200 a year: the outer rotor of a wheel motor, which holds the magnets and passes their torque on. Measure along the axle from the face of the rotor hub's flange. On the motor side, a ring of 20 magnets, 70 mm outside and 66 inside, lies from 4 to 32 mm. The winding ends 1 mm short of the face, and a sensor board stands at 35 mm. On the other side the gear case begins at 7.5 mm. The hub centres the part on a 27.96 mm pilot. Three M3 screws on a 35 mm circle go through hub and part into the sun gear's flange, 43 mm across. All this turns inside a 77 mm bore at 870 rpm, with 2.7 N m at the peak. The magnets need a path for their flux behind them. The space is sealed, with some grease.

Because the magnets' flux must close behind them, the bell is steel; aluminium would leave them without a return path. Mild steel S235 carries flux well and turns easily. The wall is 2.5 mm, from the 70 mm magnet seat to 75 mm outside, and leaves 1 mm all round in the 77 mm bore. I estimate the flux in it at under 1.7 T, to be tested.

It is turned from bar. The disc is 3 mm thick and the bell 35 mm long, so the wall covers the whole magnet ring and ends 3 mm before the sensor board. A 28 mm bore sits on the hub's pilot, so the screws needn't centre anything. At 2.7 N m each screw sees 2.7 / 0.0175 / 3 = 51 N, which the clamped faces carry.

Six 10 mm vents on a 54 mm circle just clear the sun's flange and let air through the disc. Zinc protects the outside.

CAD program (OpenSCAD, mm):

```openscad
// Rotor bell. z runs along the axle toward the gears; the face of the hub's flange, the brief's datum, lies at z = 73 (DISC_AT).

$fn = 96;

BELL_BORE = 70;
BELL_D = 75;
BELL_AT = 41;
DISC_AT = 73;
DISC_T = 3;
ROTOR_BOSS_D = 28;
ROTOR_VENTS = 6;
ROTOR_VENT_D = 10;
ROTOR_VENT_PCD = 54;
ROTOR_END = DISC_AT + DISC_T;
ROTOR_PCD = 35;
ROTOR_BOLTS = 3;
CLEAR = 3.4;  // M3

RIM_CHAMFER = 0.3;
END_CHAMFER = 0.5;
BOSS_CHAMFER = 0.4;

eps = 0.01;

module ring_of(diameter, count, start = 0) {
    for (k = [0 : count - 1])
        rotate([0, 0, start + 360 * k / count])
            translate([diameter / 2, 0, 0])
                children();
}

module disc_hole(d) {
    translate([0, 0, DISC_AT - eps])
        cylinder(d = d, h = DISC_T + 2 * eps);
}

module half_section() {
    polygon([
        // outside
        [BELL_D / 2 - RIM_CHAMFER, BELL_AT],
        [BELL_D / 2, BELL_AT + RIM_CHAMFER],
        [BELL_D / 2, ROTOR_END - END_CHAMFER],
        [BELL_D / 2 - END_CHAMFER, ROTOR_END],
        // bore
        [ROTOR_BOSS_D / 2, ROTOR_END],
        [ROTOR_BOSS_D / 2, DISC_AT + BOSS_CHAMFER],
        [ROTOR_BOSS_D / 2 + BOSS_CHAMFER, DISC_AT],
        [BELL_BORE / 2, DISC_AT],
        [BELL_BORE / 2, BELL_AT + RIM_CHAMFER],
        [BELL_BORE / 2 + RIM_CHAMFER, BELL_AT]
    ]);
}

module rotor_bell() {
    difference() {
        rotate_extrude($fn = 192)
            half_section();

        ring_of(ROTOR_VENT_PCD, ROTOR_VENTS)
            disc_hole(ROTOR_VENT_D);

        // through hub and bell into the sun's flange
        ring_of(ROTOR_PCD, ROTOR_BOLTS, 180 / ROTOR_VENTS)
            disc_hole(CLEAR);
    }
}

rotor_bell();
```
